This is the upper half of the motor housing at a drone arm's end. Datum: rotor axis crossing the tube's axis, x outward, z up.

- Tube: 40 mm, ending at x -50.5, with an upright 4 mm dowel at x -72.
- Lower half: meets yours at z 0, but only on 6 mm pads round the screws at (28, ±28). Elsewhere a 0.5 mm gap lets the other screws squeeze the tube, and a foam gasket fills it round the pod's edge. Its plan is 44 mm in radius, with a 54 mm neck at x -47 and a 26 mm lead opening. M3 screws at (-54, ±26.3), (-90.5, ±26.3) and, from below, (28, ±28).
- Motor: 52 mm foot at z 5.5, 32 mm spigot down to z 4.2, four M4 screws from below on a 44 mm circle, at 45° to x.
- Phase plug: at x 32.5, 22 x 8.4 mm, long across the arm. Its 36 x 12 mm flange seats at z 1.5, with M2.5 screws at y ±14.5.
- The rotor's ring, 44 mm in radius, turns above z 12.5.

Thrust peaks at 145 N and torque at 5 N m. Rain must not reach the electronics below. We need 1,200 a year.

The part must hold the motor square to the tube and keep water off the electronics. I mill it from 6061, so that saddle and motor seat come from one block.

A half-round saddle grips the last 45 mm of tube, with 2.5 mm of wall and a flat on top for the dowel. The rear screws pass through lugs 10.5 mm high. The front pair passes through a 4 mm flange, and the flanks between are cut away.

The deck is 3 mm thick under the motor's foot, because a 2.5 mm pocket below makes room for screw heads and leads. Ahead of x 22.5 it stays 5.5 mm thick, which gives the plug's flange a 4 mm deep seat and the front screws their threads. The spigot's recess stops at z 4, so 1.5 mm of deck stays closed below it. The motor's four M4 holes do go through the deck, though, and its bare metal foot doesn't seal them: only 1.75 mm of foot lies outside each hole, and rain would creep under it and past dry screw heads. So all four heads are bedded in neutral-cure silicone when the motor is fitted, and tightened while it is wet, so that they still seat on metal. Whoever takes these screws out must renew it.

A 2 mm rim rises to z 10.5, 2 mm short of the turning ring. Two 3 mm holes through it at deck level let rain out.

The model, in CadQuery:

```python
"""Pod top."""

import math
import cadquery as cq

CLEAR = {2.5: 2.9, 3: 3.4, 4: 4.5, 5: 5.5}
LEAD_IN, PRESS = 0.5, 0.02
TUBE_D = 40
BARREL_R = 22.5
BELLY = -23
SPINE_Z = 24.5
SPINE_W = 16
POD_R = 44
POD_WALL = 2
POD_TOP_H = 10.5
NECK_X = -47
NECK_W = 54
TUBE_END_X = -50
SADDLE_X = -95
SADDLE_LUG_X, SADDLE_LUG_H, FLANK_Y = -86, 10.5, 22.6  # the rear screws stand on lugs, and the flanks are cut away in front of these
FLANGE = [(-58, 30.5, 6), (-65, 26.6, 5.5), (-81, 26.6, 5.5), (SADDLE_LUG_X, 30.5, 3), (SADDLE_X, 30.5, 3)]
FLANGE_T = 4
POD_LOCATE_X = -72
CLAMP_SCREWS, SADDLE_SCREWS = ([(x, y) for y in (-26.3, 26.3)] for x in (-54, -90.5))
POD_SCREWS = [(28, -28), (28, 28)]
DECK_UNDER = 2.5
DECK_TOP = 5.5
DECK_ROOM_X = 22.5
WIRE_WAY = (26, 12)
SUMP_FLOOR, PILOT_LEAD_IN, SCUPPER_D = 4, 0.3, 3  # the deck stays closed under the motor's spigot, and rain leaves through its rim
PHASE_X = 32.5
PHASE_PLUG = (22, 8.4)
PHASE_PLAY = 0.3
PHASE_SEAT = 1.5
PHASE_FLANGE = (36, 12)
PHASE_SCREWS = [(PHASE_X, -14.5), (PHASE_X, 14.5)]
LOCATE_D = 4
BASE_PCD = 44
BASE_PILOT = 32


def outline(plan, points):
    """A closed wire through corners (x, y), or (x, y, radius) where they are rounded."""
    corners = [cq.Vector(p[0], p[1]) for p in points]
    last = None
    for k, (p, at) in enumerate(zip(points, corners)):
        a = (corners[k - 1] - at).normalized()
        b = (corners[(k + 1) % len(points)] - at).normalized()
        radius, half = p[2] if len(p) > 2 else 0, a.getAngle(b) / 2
        start, end = at + a * (radius / math.tan(half)), at + b * (radius / math.tan(half))
        if last is None:
            plan = plan.moveTo(start.x, start.y)
        elif (start - last).Length > 1e-5:
            plan = plan.lineTo(start.x, start.y)
        if radius:
            middle = at + (a + b).normalized() * (radius / math.sin(half) - radius)
            plan = plan.threePointArc((middle.x, middle.y), (end.x, end.y))
        last = end
    return plan.close()


def both_sides(half):
    """Corners right of the y axis, and their mirror image."""
    return [*half, *((-p[0], *p[1:]) for p in reversed(half) if p[0])]


def tangent(radius, point, side):
    """The angle at which a line from the point touches a circle about the origin."""
    return math.degrees(math.atan2(point[1], point[0]) + side * math.acos(radius / math.hypot(*point[:2])))


def around(radius, first, last):
    """A rounded corner that follows that circle from one angle to the other."""
    reach, middle = radius / math.cos(math.radians(last - first) / 2), math.radians(first + last) / 2
    return (reach * math.cos(middle), reach * math.sin(middle), radius)


def lead_in(point, way, d, size=LEAD_IN):
    """A cone that breaks the edge of a hole, which runs that way from the point."""
    return cq.Solid.makeCone(d / 2 + size, d / 2 - size, 2 * size, cq.Vector(*point), cq.Vector(*way))


def barrel(plan, top_w, top, bottom_w):
    """The saddle's round section, drawn whole, with a flat above and below."""
    upper, lower = (top_w / 2, top), (bottom_w / 2, BELLY)
    return outline(plan, both_sides([lower, around(BARREL_R, tangent(BARREL_R, lower, 1), tangent(BARREL_R, upper, -1)), upper]))


def teardrop(radius, nose):
    """The pod's plan: a circle that runs out into the corners of its nose."""
    angle = tangent(radius, nose[0], -1)
    return outline(
        cq.Workplane("XY"),
        [around(radius, -angle, 0), around(radius, 0, angle), *nose, *((x, -y, *r) for x, y, *r in reversed(nose))],
    )


def pod_inside():
    return teardrop(POD_R - POD_WALL, [(NECK_X + POD_WALL, NECK_W / 2 - POD_WALL, 4.5)])


def room_behind(x, height):
    """The pod's inside from its neck to that x."""
    front = cq.Workplane("XY").box(POD_R, 2 * POD_R, height, centered=(False, True, False)).translate((x, 0, 0))
    return pod_inside().extrude(height).cut(front).edges("|Z").edges(">X").fillet(4.5)


def pod_half(height, room_x, room, flange_t):
    """One half of the pod with its saddle, standing on the face where the two meet."""
    edge = FLANGE[0][1]
    section = cq.Workplane("YZ", origin=(SADDLE_X, 0, 0))
    lugs = section.rect(2 * edge + 2, 2 * SADDLE_LUG_H).extrude(NECK_X - SADDLE_X)
    saddle = (
        barrel(cq.Workplane("YZ", origin=(SADDLE_X, 0, 0)), SPINE_W, SPINE_Z, SPINE_W)
        .extrude(NECK_X - SADDLE_X)
        .union(lugs)
        .edges("|X")
        .edges(cq.selectors.BoxSelector((SADDLE_X, -edge, SADDLE_LUG_H - 0.1), (NECK_X, edge, SADDLE_LUG_H + 0.1)))
        .fillet(5.5)
    )
    flanks = (
        cq.Workplane("XY", origin=(0, 0, flange_t))
        .pushPoints([((SADDLE_LUG_X + NECK_X) / 2, s * (FLANK_Y + 10)) for s in (-1, 1)])
        .rect(NECK_X - SADDLE_LUG_X, 20)
        .extrude(SPINE_Z)
        .edges("|Z")
        .fillet(4.2)
    )
    wire_way = cq.Workplane("XY").box(12, WIRE_WAY[0], min(WIRE_WAY[1], room), centered=(True, True, False)).translate((NECK_X, 0, 0))
    tube = cq.Workplane("YZ", origin=(SADDLE_X, 0, 0)).circle(TUBE_D / 2).extrude(TUBE_END_X - SADDLE_X)
    return (
        saddle.intersect(teardrop(POD_R, FLANGE).extrude(SPINE_Z + 1))
        .cut(flanks)
        .union(teardrop(POD_R, FLANGE).extrude(flange_t))
        .union(teardrop(POD_R, [(NECK_X, NECK_W / 2)]).extrude(height))
        .cut(room_behind(room_x, room))
        .cut(wire_way)
        .cut(tube)
        .cut(lead_in((SADDLE_X, 0, 0), (1, 0, 0), TUBE_D))
    )


pod = pod_half(POD_TOP_H, DECK_ROOM_X, DECK_UNDER, FLANGE_T)
pod = pod.cut(pod_inside().extrude(POD_TOP_H - DECK_TOP).translate((0, 0, DECK_TOP)))  # its corners beside the neck let the downwash in

scuppers = (
    cq.Workplane("XZ")
    .pushPoints([(0, DECK_TOP + SCUPPER_D / 2 + 0.1)])
    .circle(SCUPPER_D / 2)
    .extrude(POD_R, both=True)
)
pod = pod.cut(lead_in((0, 0, DECK_TOP), (0, 0, -1), BASE_PILOT, PILOT_LEAD_IN)).cut(scuppers)

pod = (
    pod.copyWorkplane(cq.Workplane("XY", origin=(0, 0, DECK_TOP)))
    .pushPoints([(0, 0)])
    .hole(BASE_PILOT, DECK_TOP - SUMP_FLOOR)
    # the motor's screws: bed their heads in neutral-cure silicone, which keeps the rain out
    .polarArray(BASE_PCD / 2, 45, 360, 4)
    .hole(CLEAR[4], DECK_TOP)
)

for floor, (length, width) in ((0, PHASE_PLUG), (PHASE_SEAT, PHASE_FLANGE)):
    slot = (
        cq.Workplane("XY", origin=(PHASE_X, 0, floor))
        .slot2D(length + 2 * PHASE_PLAY, width + 2 * PHASE_PLAY, 90)
        .extrude(DECK_TOP - floor)
    )
    pod = pod.cut(slot)

pod = (
    pod.copyWorkplane(cq.Workplane("XY", origin=(0, 0, DECK_TOP)))
    .pushPoints(PHASE_SCREWS)
    .hole(CLEAR[2.5], DECK_TOP)
    .pushPoints(POD_SCREWS)
    .hole(3, DECK_TOP)
)
pod = (
    pod.copyWorkplane(cq.Workplane("XY", origin=(0, 0, SADDLE_LUG_H)))
    .pushPoints(CLAMP_SCREWS + SADDLE_SCREWS)
    .hole(CLEAR[3], SADDLE_LUG_H)
)
pod = (
    pod.copyWorkplane(cq.Workplane("XY", origin=(0, 0, SPINE_Z)))
    .pushPoints([(POD_LOCATE_X, 0)])
    .hole(LOCATE_D - PRESS, 6)
)

result = pod
```
